A short hydraulic ram tilts the cutting head of a hedge trimmer. Design its piston rod.

- Datum: the ram's foot pin, with the ram closed.
- The piston's socket has a bore of 28.05 and its floor at 84. An M16 x 50 screw comes through that floor, which is 26 thick.
- The welded-on rod eye has its flat face at 385 and its pin at 405. That face is 26.5 wide and 30 long, the 30 lying along the pin. The fork leaves 1 mm free on each side of the eye.
- The stroke is 152.
- The rod runs through a gland with seals and guides for 28 mm. Before fitting, the rod seal and the piston's O-ring stand in to a diameter of 26.8.
- The valves let the head give way at 15 MPa. That is 29.5 kN of push or 20 kN of pull.
- Twigs, grit and rain reach the rod.
- 60 a year, repairable on a lathe.

From the socket's floor to the eye's face is 385 - 84 = 301 mm, and that is the rod's length. The seals ask for 28 mm, so I start from ground C45 bar, saw it off, and need not turn the running surface. Hard chrome protects it from grit and rain.

Buckling is no concern. With 557 between the pins at full stroke, a 28 rod stands well over 100 kN against 29.5.

The piston end is tapped M16, 28 deep. The screw enters 24, so it never bottoms. At 20 kN it carries about 130 MPa. A thread turned on the outside would have needed a longer rod and a nut.

That end starts at 26 mm, opens to 27 and runs out in a slow cone to 28, reached 2.5 mm from the end. It enters the seals below their 26.8 and spreads them without a cut. The other end has a bevel of 5 mm at 45 degrees for the eye's weld. Beside a square 28 end the eye's face leaves a land of 1 mm at best, and a fillet of that size would stand at over 300 MPa under 20 kN. The bevel is welded full and flush, which brings the stress below 60 MPa. C45 is preheated to about 200 °C for this weld, so that it does not crack.

The part in build123d (millimetres):

```python
"""Tilt rod. z runs toward the eye from the back of the piston, which is 58 from the foot pin with the ram closed."""

import math
from build123d import *

RAM_ROD = 28
EYE_FLAT = 20
ROD_CHAMFER = 1
ROD_LEAD = (0.5, 2.5)
EYE_BEVEL = 5  # at 45 degrees, filled by the eye's weld; the C45 is preheated for it
TILT_CLOSED = 405
CAP_T = 16
CAP_SPIGOT = 6
PISTON_L = 40
PISTON_GAP = 16
PISTON_SOCKET = 14
CUT = Mode.SUBTRACT


def tan(degrees):
    return math.tan(math.radians(degrees))


def facing(point, way):
    """A place whose z points along way."""
    return Plane(origin=point, z_dir=way).location


def boss(d, start, way, length, mode=Mode.ADD):
    """A cylinder from a point along a direction."""
    with Locations(facing(start, way)):
        Cylinder(d / 2, length, align=(Align.CENTER, Align.CENTER, Align.MIN), mode=mode)


def rounds(d, z0, z1, points=((0, 0),), mode=Mode.ADD):
    """Cylinders along z."""
    with Locations(*[(x, y, (z0 + z1) / 2) for x, y in points]):
        Cylinder(d / 2, abs(z1 - z0), mode=mode)


def blind_hole(d, depth, start, way):
    """A drilled hole with its 118 degree point."""
    boss(d, start, way, depth, CUT)
    with Locations(facing(Vector(start) + Vector(way) * depth, way)):
        Cone(d / 2, 0, d / 2 / tan(59), align=(Align.CENTER, Align.CENTER, Align.MIN), mode=CUT)


def half_section(*outline):
    """The section of a round piece from corners (diameter, z) or (diameter, z, chamfer)."""
    plain, points = [Vector(c[0] / 2, c[1]) for c in outline], []
    for k, corner in enumerate(outline):
        here, sides = plain[k], (plain[k - 1], plain[(k + 1) % len(plain)])
        points += [here + (side - here).normalized() * corner[2] for side in sides] if len(corner) > 2 else [here]
    with BuildSketch(Plane.XZ) as section:
        with BuildLine():
            Polyline(*points, close=True)
        make_face()
    return section.sketch


RAM_BARREL_Z = EYE_FLAT + CAP_T
RAM_PISTON_Z = RAM_BARREL_Z + CAP_SPIGOT + PISTON_GAP
TILT_ROD_L = TILT_CLOSED - EYE_FLAT - RAM_PISTON_Z
ROD_START, ROD_THREAD_L = PISTON_L - PISTON_SOCKET, 28
ROD_TIP = [(RAM_ROD - 2 * ROD_CHAMFER, 0), (RAM_ROD - 2 * ROD_LEAD[0], ROD_CHAMFER - ROD_LEAD[0]), (RAM_ROD, ROD_LEAD[1])]


def make_rod(length, *chamfer):
    """Its lead-in opens the gland's seals and the piston's O-ring."""
    with BuildPart() as rod:
        revolve(half_section((0, ROD_START), *[(d, ROD_START + z) for d, z in ROD_TIP], (RAM_ROD, length, *chamfer), (0, length)), Axis.Z)
        blind_hole(14, ROD_THREAD_L + 8, (0, 0, ROD_START), (0, 0, 1))
        rounds(16, ROD_START, ROD_START + ROD_THREAD_L, mode=CUT)
    return rod.part


result = make_rod(TILT_ROD_L, EYE_BEVEL)
```
